One cover is to serve both flanks of a robot base, turned half round: 2,000 a year. Points are (along from the wheel's centreline, up from the floor), seen from outside. Steel posts, their faces 246 mm from the robot's middle, have M4 threads at (±271, 73), (±271, 185) and (−230, 131). The flank's face lies 266 mm out as far as ±225, then curves in to 256 mm at ±282, where neighbouring covers start; it leans in 6 mm from 194 to 233 high; above 233 a laser looks out, and below 63 a bumper lies. A 22 mm stop button, 39 mm tall, at (−231, 177) may stand 10 mm proud and takes 250 N blows; its post has a 56 mm hole there. A soft flap, 34 x 48 mm on two 3 mm studs, covers a socket at (213, 136). A fan breathes at (157.5, 99), and one flank has a speaker at (−129.5, 99). A screwed-on trim hides the wheel arch's edge between R78 and R96 about (0, 102); its two M4 screws pass through the cover at (±59.5, 166.9) into a steel flange. Aerials sit behind the cover.

Radio has to pass, and one shape serves 2,000 pieces, so the panel is injection moulded in PC-ABS with a 2.8 mm wall. It is 563.5 mm long, which leaves half of each 0.5 mm seam.

Bosses reach in to the posts, so the screws clamp on steel. Their holes are 5.2 mm for M4. For 20 K the panel grows about 0.7 mm more than the steel over its 542 mm between screws, and the holes give 0.6 mm each way.

The stop button stands in a well 31 mm deep, so only 8 mm shows. Four ribs round the well bear on the post and pass on a blow.

Ribs are 1.4 mm at the tip and, with their draft, 1.7 mm at the root. That is 0.6 of the wall, the usual limit, so faint sink marks may show on the face. A long one stiffens the top edge, where no screw sits near the middle. Air and sound pass two patches of 55 slots, 2.4 mm wide, too narrow for a finger. The arch is cut at R81.5, under the trim. A notch over the flap lets a fingertip open it.

The part in CadQuery (millimetres):

```python
"""Side panel."""

import math
import cadquery as cq

HALF_L, HALF_W = 381, 266
TIGHT_R, TIGHT_ANGLE, CORNER_FLAT, WIDE_R = 45, 35, 8, 175
SKIN_Z0 = 63.5
CREASE_Z = 194
SLOT_Z0 = 233
SKIN, RIB_T = 2.8, 1.4  # wall and ribs of the mouldings
DRAFT = 1
ROOT_R = SKIN / 2
RIB_ROOT_R = SKIN / 4
SEAM = 0.5
SHOULDER_IN = 6
SEAM_X = 282
POST_Y = 246  # outer face of the posts that carry the covers
HEAD_D, HEAD_BOSS_D, SLEEVE_D = 9, 14, 8.6  # counterbore of a cover screw, and its boss
COVER_HOLE_D = 5.2  # leaves the long covers room to grow with heat
PANEL_SCREWS = [(x, z, 253.5) for x in (-271, 271) for z in (73, 185)] + [(-230, 131, 261.5)]  # x, z, y under the head
STOP_X, STOP_Z, STOP_WELL_D, STOP_WELL_Y = -231, 177, 48, 235
STOP_PASS_D = 56  # the well passes through its post here
FLAP_X, FLAP_Z, FLAP_W, FLAP_H, FLAP_R, FLAP_LIP = 213, 131, 34, 48, 8, 2.5
NOTCH_W = 22
NOTCH_RISE = 3.5
NOTCH_DEEP = 2.5
FLAP_STUDS = [(-7, -19.5), (7, -19.5)]
STUD_D = 3
PORT_W = FLAP_W - 2 * FLAP_LIP
PORT_H = 33
PORT_R = FLAP_R - FLAP_LIP
PORT_RISE = 5
PORT_Z = FLAP_Z + PORT_RISE
VENT_X, VENT_Z, VENT_COLUMNS, VENT_ROWS, VENT_PITCH_X, VENT_PITCH_Z = 143.5, 99, 11, 5, 7.1, 8.5
VENT_L, VENT_W = 7, 2.4
ARCH_Z = 102
ARCH_CUT_R = 81.5
ARCH_SCREW_R = 88
ARCH_SCREW_ANGLE = 42.5
COVER_POST_X = 263


def polar(r, angle, about=(0, 0)):
    return about[0] + r * math.cos(math.radians(angle)), about[1] + r * math.sin(math.radians(angle))


def corner(inset=0):
    """Start, middle and end of the tight arc, then of the wide arc, at the corner +x +y."""
    step = polar(CORNER_FLAT, TIGHT_ANGLE + 90, polar(TIGHT_R - WIDE_R, TIGHT_ANGLE))
    first = (HALF_L - TIGHT_R, HALF_W - WIDE_R - step[1])
    second = (first[0] + step[0], HALF_W - WIDE_R)
    return [polar(TIGHT_R - inset, a, first) for a in (0, TIGHT_ANGLE / 2, TIGHT_ANGLE)] + [
        polar(WIDE_R - inset, a, second) for a in (TIGHT_ANGLE, TIGHT_ANGLE / 2 + 45, 90)
    ]


def plan(z, inset=0):
    """The shell's outline seen from above, drawn in by inset, at height z."""
    corners = [[(sx * x, sy * y) for x, y in corner(inset)][:: sx * sy] for sx, sy in ((1, 1), (-1, 1), (-1, -1), (1, -1))]
    outline = cq.Workplane("XY", origin=(0, 0, z)).moveTo(*corners[0][0])
    for p, following in zip(corners, corners[1:] + corners[:1]):
        outline = outline.threePointArc(p[1], p[2]).lineTo(*p[3]).threePointArc(p[4], p[5]).lineTo(*following[0])
    return outline.close().val()


def hull(wall=0):
    """All that lies behind the white covers' faces, or behind their walls."""
    rows = [(SKIN_Z0 - 40, wall), (CREASE_Z, wall), (2 * SLOT_Z0 - CREASE_Z, wall + 2 * SHOULDER_IN)]
    return cq.Workplane(obj=cq.Solid.makeLoft([plan(z, inset) for z, inset in rows], True))


def peg(at, way, d, length, grow=DRAFT):
    """A round bar from a point; it widens by grow degrees a side."""
    end_r = d / 2 + length * math.tan(math.radians(grow))
    return cq.Workplane(obj=cq.Solid.makeCone(d / 2, end_r, length, cq.Vector(*at), cq.Vector(*way)))


def side_plane(y):
    """Workplane on the near side: x to the right, z up, its normal outward."""
    return cq.Workplane("XZ", origin=(0, -y, 0))


def rib(y, centre, length, depth, grow, angle=0):
    """A sharp-cornered rib that runs outward from y; it widens by grow degrees a side."""
    wider = 2 * depth * math.tan(math.radians(grow))
    return (
        side_plane(y)
        .center(*centre)
        .transformed(rotate=(0, 0, angle))
        .rect(length, RIB_T)
        .workplane(offset=depth)
        .rect(length + wider, RIB_T + wider)
        .loft(ruled=True)
    )


ARCH_SCREWS = [polar(ARCH_SCREW_R, 90 + s * ARCH_SCREW_ANGLE, (0, ARCH_Z)) for s in (-1, 1)]


def cut_rounded(core, feature, skin, r):
    """Cut a feature from a mould's core and round the new edges along which it leaves the skin behind the wall."""
    old_edges = cq.Compound.makeCompound(core.edges().vals())
    core = core.cut(feature)
    roots = []
    for edge in core.edges().vals():
        middle = cq.Vertex.makeVertex(*edge.positionAt(0.5).toTuple())
        if skin.distance(middle) < 0.01 and old_edges.distance(middle) > 0.01:
            roots.append(edge)
    return core.newObject(roots).fillet(r)


def finger_notch(wall=0):
    """The hollow that runs under the flap's top edge, or the wall behind it."""
    return (
        side_plane(HALF_W - NOTCH_DEEP - wall)
        .center(FLAP_X, FLAP_Z + FLAP_H / 2 - FLAP_LIP)
        .slot2D(NOTCH_W + 2 * wall, 2 * (FLAP_LIP + NOTCH_RISE + wall))
        .extrude(2 * NOTCH_DEEP, taper=-3 * DRAFT)
    )


def stop_well(wall=0):
    """The hollow in which the stop button stands, or the wall behind it."""
    well = peg((STOP_X, wall - STOP_WELL_Y, STOP_Z), (0, -1, 0), STOP_WELL_D - 2 + 2 * wall, 40, 2 * DRAFT)
    return well.edges(">Y").fillet(ROOT_R + wall)


def side_panel_face():
    """The side panel's show face as a solid: the hull with the stop button's well, the finger notch and the counterbores."""
    face = hull().cut(finger_notch()).cut(stop_well())
    for x, z, y in PANEL_SCREWS:
        face = face.cut(peg((x, -y, z), (0, -1, 0), HEAD_D, 12))
    return face


behind = hull(SKIN)
skin = behind.val().Shells()[0]
behind = behind.cut(finger_notch(SKIN - 1))
behind = cut_rounded(behind, stop_well(SKIN), skin, ROOT_R)
for x, z, y in PANEL_SCREWS:  # bosses that reach the posts
    behind = cut_rounded(behind, peg((x, 2.5 - y, z), (0, -1, 0), HEAD_BOSS_D, 16), skin, ROOT_R)
    behind = behind.cut(peg((x, -POST_Y, z), (0, -1, 0), SLEEVE_D, y - POST_Y))

# stiffening rib
stiffener = rib(HALF_W - 16, (0, SLOT_Z0 - 12), 2 * COVER_POST_X, 14, DRAFT)
behind = cut_rounded(behind, stiffener, skin, RIB_ROOT_R)

for angle in (45, 135, 225, 315):  # ribs that pass a blow on the stop button to its post
    centre = polar(STOP_PASS_D / 2 + 1, angle, (STOP_X, STOP_Z))
    behind = behind.cut(rib(POST_Y, centre, 12, HALF_W - POST_Y - 2, DRAFT / 2, angle))

bounds = cq.Workplane("XY", origin=(0, -250, SKIN_Z0)).box(
    2 * SEAM_X - SEAM, 100, SLOT_Z0 - SKIN_Z0, centered=(True, True, False)
)
panel = side_panel_face().intersect(bounds).cut(behind)

openings = (
    side_plane(200)
    .moveTo(-ARCH_CUT_R, ARCH_Z)
    .lineTo(-ARCH_CUT_R, 0)
    .lineTo(ARCH_CUT_R, 0)
    .lineTo(ARCH_CUT_R, ARCH_Z)
    .threePointArc((0, ARCH_Z + ARCH_CUT_R), (-ARCH_CUT_R, ARCH_Z))
    .close()
    .pushPoints(ARCH_SCREWS)
    .circle(2.3)
    .pushPoints([(STOP_X, STOP_Z)])
    .circle(22.3 / 2)  # IEC 60947-5-1 panel hole
    .pushPoints([(FLAP_X + x, FLAP_Z + z) for x, z in FLAP_STUDS])
    .circle(STUD_D / 2)
    .extrude(100)
)
port = side_plane(200).center(FLAP_X, PORT_Z).rect(PORT_W, PORT_H).extrude(100).edges("|Y").fillet(PORT_R)
panel = panel.cut(openings).cut(port)
for s in (-1, 1):
    vents = (
        side_plane(200)
        .center(s * VENT_X, VENT_Z)
        .rarray(VENT_PITCH_X, VENT_PITCH_Z, VENT_COLUMNS, VENT_ROWS)
        .slot2D(VENT_L, VENT_W, -45 * s)
        .extrude(100)
    )
    panel = panel.cut(vents)
for x, z, y in PANEL_SCREWS:
    panel = panel.cut(peg((x, -y, z), (0, 1, 0), COVER_HOLE_D, y - POST_Y))

result = panel
```
